- Red eye of a clay robot's face, about 7.5 mm across to look at.
- Datum: the middle of the eye's front.
- The head's face is nearly flat here and lies about 1.6 mm behind the datum. It is soft clay and can take a seat up to 4 mm deep.
- The two eyes sit 9.8 mm apart between centres and must not touch.
- A white pupil, 3.5 mm across and 0.5 mm thick, sits in the middle and should stand slightly proud.
- Pressed in from the front while moist; no load but a child's fingers.
- Two to a toy, so 200,000 a year.

A thin disc laid on the face would be hard to place and easy to pick off. I make the eye a short plug, 3.5 mm deep, so about 2 mm of it sits in the head.

Its side tapers by 9 degrees, from 7.5 mm behind the rounded front edge to 6.8 mm at the back. It finds its own centre as it is pushed in, and it leaves the mould easily. Neighbouring eyes stay 2.3 mm apart.

The front edge is rounded by 1 mm for a soft, button-like look. A recess 0.3 mm deep centres the pupil and leaves 0.2 mm of it standing out.

The material is the same kind of foam clay as the head, so the two stick when moist and shrink together.

CAD program (build123d, mm):

```python
"""Eye."""

import math
from build123d import *

def rise(length, angle):
    return length * math.tan(math.radians(angle))


INLAY, INLAY_DRAFT = 3.5, 9  # eyes and mouth are sunk into the head, as foam moulds no thinner
EYE_D = 7.5
PUPIL_D = 3.5
BUTTON_SUNK = 0.3


def rod(d, z0, z1, at=(0, 0), draft=0, tip=0):
    """A round bar of size d at z0 that narrows toward z1, with a chamfer there."""
    r, way = d / 2 - rise(abs(z1 - z0), draft), math.copysign(1, z1 - z0)
    end = [(r, z1 - way * tip), (r - tip, z1)] if tip else [(r, z1)]
    with BuildPart() as bar:
        with BuildSketch(Plane.XZ):
            with BuildLine():
                Polyline((0, z0), (d / 2, z0), *end, (0, z1), close=True)
            make_face()
        revolve()
    return Pos(*at) * bar.part


def turned(outline, oval=1):
    """A solid of revolution from corners (r, z, fillet), stretched along y."""
    with BuildPart() as body:
        with BuildSketch(Plane.XZ) as section:
            with BuildLine():
                Polyline([corner[:2] for corner in outline], close=True)
            make_face()
            for r, z, radius in outline:
                if radius:
                    fillet(section.vertices().sort_by_distance((r, z, 0))[0], radius)
        revolve()
        if oval != 1:
            scale(by=(1, oval, 1), about=(0, 0, 0))
    return body.part


def eye_blank():
    r = EYE_D / 2 + rise(1.2, INLAY_DRAFT)
    return turned([(0, -INLAY, 0), (r - rise(INLAY, INLAY_DRAFT), -INLAY, 0), (r, 0, 1), (0, 0, 0)])


with BuildPart() as eye:
    add(eye_blank())
    add(rod(PUPIL_D, 0, -BUTTON_SUNK), mode=Mode.SUBTRACT)

result = eye.part
```
